The rear of a 3D printer's hood is a 4 mm clear pane, and a surround is needed, 40 a year, that clamps it to the frame and carries the lines that enter there. From the machine's middle and the top of the frame's upper beam, seen from the front, the pane reaches 995 mm to each side and 606 mm up, and M5 threads lie 15 mm below at 0 and 490 mm to each side, 23 mm above at 982 mm to each side, and 594 mm above at 800 mm to each side and at 40 mm to the right; corner plates fill the space beyond 824 mm up to a height of 8 mm, the rear wall ends 31 mm below, and the pane's own screw holes are 7.5 mm, to let it grow. A cable chain's shelf reaches up to 152 mm inside, and near the left end come an M26 pellet port at 840 mm, a cable gland with 33.5 mm barbs that snaps behind the pane at 895 mm, both 188 mm up, and two M14 water ports at 945 mm, 172 and 202 mm up.

The pane's wide holes leave an M5 head very little to bear on, so this sheet goes over it with 5.5 mm holes and spreads the clamping. Flat 1.52 mm 5052-H32 is enough for that, as the pane backs it. It is cut by laser and powder-coated.

The window starts 156 mm above the beam, just over the chain's shelf, since there is nothing to watch below that. At the left it steps up to 224 mm, from 800 mm outward. That leaves solid metal round all four ports, so a tug on the hose doesn't load plastic alone.

The gland's hole is 34 mm, wide enough for its barbs to pass and snap behind the pane. The pellet and water ports have 0.5 mm of play.

Below the corner plates' upper edge the sheet narrows to 1646 mm. It reaches down between them with 1 mm gaps, to be screwed to the beam.

The part in FreeCAD (millimetres):

```python
"""Rear hood frame, seen from the front: x = 0 is the machine's middle and y = 0 the floor, so the top of the upper beam lies at y = TOP_Z."""

import math
import FreeCAD as App
import Part
from FreeCAD import Vector

PANEL = 1.52
SKIN = 3.04
CLEAR = {3: 3.4, 4: 4.5, 5: 5.5, 6: 6.6, 8: 9}
HEIGHT = 2350
FRAME_X = 992
TOP_Z = 1744
GRID = 30
OUTER_SLOT = GRID / 2  # from a profile's outer face
GUSSET_LEG, GUSSET_LAP = 168, 8
HOOD_GRID = 20
ROOF_Z = 2348
SEAM = 1
SKIN_X = FRAME_X + SKIN
CLAD_HIGH = TOP_Z + GUSSET_LAP
FASCIA_X = FRAME_X - GUSSET_LEG - SEAM
FASCIA_SCREWS = (48, 490, 810)
EAVES_SCREWS = (-800, 40, 800)
HOOD_WINDOW_X, HOOD_WINDOW_Z, REAR_WALL_Z = 979, (1780, 2331), 1900
HOOD_SIDE_HOLES = [(x, ROOF_Z - HOOD_GRID / 2) for x in EAVES_SCREWS] + [(s * (FRAME_X - HOOD_GRID / 2), 1767) for s in (-1, 1)]
APRON_Z = TOP_Z - GRID  # the hood's sides reach down between the corner plates, and are screwed to the upper beams
APRON_HOLES = [(k * FASCIA_SCREWS[1], OUTER_SLOT) for k in (-1, 0, 1)]
SERVICE_X, SERVICE_Z = -800, 1968  # the corner of the rear hood frame where the lines leave
PELLET_PORT, CABLE_PORT, WATER_PORTS = (-840, 1932), (-895, 1932), [(-945, 1916), (-945, 1946)]
WINDOW_RADIUS = 20
GLAND_THREAD = 32
PELLET_THREAD = 26
WATER_THREAD = 14
BARB_PASS = 2  # where a gland snaps behind two sheets, the first has a wider hole


def outline(points):
    """A face through corners (u, v, radius)."""
    corners = [Vector(u, v, 0) for u, v, radius in points]
    arcs = []
    for i, (u, v, radius) in enumerate(points):
        corner = corners[i]
        back = (corners[i - 1] - corner).normalize()
        ahead = (corners[(i + 1) % len(corners)] - corner).normalize()
        half = back.getAngle(ahead) / 2
        reach = radius / math.tan(half)
        middle = corner + (back + ahead).normalize() * (radius / math.sin(half) - radius)
        arcs.append((corner + back * reach, middle, corner + ahead * reach))
    edges = []
    for arc, following in zip(arcs, arcs[1:] + arcs[:1]):
        edges.append(Part.Arc(*arc).toShape())
        edges.append(Part.LineSegment(arc[2], following[0]).toShape())
    return Part.Face(Part.Wire(edges))


def flat(corners, t, *holes, windows=()):
    """A flat piece: its outline, holes as (diameter, points), and windows."""
    sheet = outline(corners).extrude(Vector(0, 0, t))
    cutters = [outline(window).extrude(Vector(0, 0, t)) for window in windows]
    for d, points in holes:
        cutters += [Part.makeCylinder(d / 2, t, Vector(u, v, 0)) for u, v in points]
    return sheet.cut(cutters)


half = [(FASCIA_X, APRON_Z, 2), (FASCIA_X, CLAD_HIGH + SEAM, 3.5), (SKIN_X, CLAD_HIGH + SEAM, 2), (SKIN_X, HEIGHT, 2)]
hood_side_corners = half + [(-x, z, r) for x, z, r in half[::-1]]
hood_side_holes = HOOD_SIDE_HOLES + [(x, TOP_Z - v) for x, v in APRON_HOLES]
ports = [(PELLET_THREAD + 0.5, [PELLET_PORT]), (GLAND_THREAD + BARB_PASS, [CABLE_PORT]), (WATER_THREAD + 0.5, WATER_PORTS)]

x, top = HOOD_WINDOW_X, HOOD_WINDOW_Z[1]
corners = [(SERVICE_X, REAR_WALL_Z), (x, REAR_WALL_Z), (x, top), (-x, top), (-x, SERVICE_Z), (SERVICE_X, SERVICE_Z)]

result = flat(hood_side_corners, PANEL, (CLEAR[5], hood_side_holes), *ports, windows=[[(*p, WINDOW_RADIUS) for p in corners]])
Part.show(result)
```
